Design the support for a welding transformer inside a machine base. It spans two steel rails that face each other 855 mm apart, each 50 mm high, from 105 to 155 above the floor. Measure x from the front rail's face.

The transformer weighs 45 kg with its share of cable and busbar. Its foot is 345 x 230 mm and should stand about level with the rails' tops. Four M8 screws hold it, at x = 462.5 and 762.5, 100 mm either side of the centreline. They go in from above, and nobody can hold a nut underneath. Nothing may hang below the rails. There may be drips of cooling water. Each machine has two, so 120 a year.

The load sits well back, so 45 kg bends the shelf with 441 N x 612.5 x 242.5 / 855 = 77 N m. A flat 4 mm plate, 250 wide, would sag about 16 mm. With both long edges folded down to a depth of 45 mm, the same sheet sags about 0.1 mm and sees 17 MPa.

So it is a channel in S235, laser cut and bent twice, 855 long, open below so that water cannot collect. The depth of 45 stays within the 50 mm rails. The width of 250 leaves 10 mm beyond the foot on each side.

A 4 mm wall holds only three turns of an M8 thread. I therefore make four 11 mm holes for blind rivet nuts, set from above. The ends are square and are welded to the rails.

CAD program (CadQuery, mm):

```python
"""Shelf. A channel that carries a transformer.

z = 0 is its top, 153.5 above the floor: the rivet nuts' heads, 1.5 thick, bring the transformer's foot level with the rails' tops.
"""

import cadquery as cq

RIVET_HOLE = 11  # for a blind rivet nut M8


def corners(x, y):
    return [(-x, -y), (x, -y), (x, y), (-x, y)]


LEG = 70
BASE_FRONT = -265
BASE_REAR = 730
SHELF_W, SHELF_H, SHELF_T = 250, 45, 4
END_RAIL = BASE_REAR - BASE_FRONT - 2 * LEG
CABLE_X = 628
LUG_T = 16
TRANSFORMER = (375, 170, 240)
TRANSFORMER_BOLT = (150, 100)
PAD_T = 15
TRANSFORMER_X = CABLE_X - LUG_T / 2 - PAD_T - TRANSFORMER[0] / 2

SHELF_BOLTS = [(TRANSFORMER_X - BASE_FRONT - LEG + x, y) for x, y in corners(*TRANSFORMER_BOLT)]

section = cq.Workplane("XY", origin=(0, 0, -SHELF_H))
inside = (
    section.box(END_RAIL, SHELF_W - 2 * SHELF_T, SHELF_H - SHELF_T, centered=(False, True, False))
    .edges("|X and >Z")
    .fillet(SHELF_T)
)
shelf = (
    section.box(END_RAIL, SHELF_W, SHELF_H, centered=(False, True, False))
    .edges("|X and >Z")
    .fillet(2 * SHELF_T)
    .cut(inside)
    .copyWorkplane(cq.Workplane("XY"))
    .pushPoints(SHELF_BOLTS)
    .hole(RIVET_HOLE, SHELF_T)
)

result = shelf
```
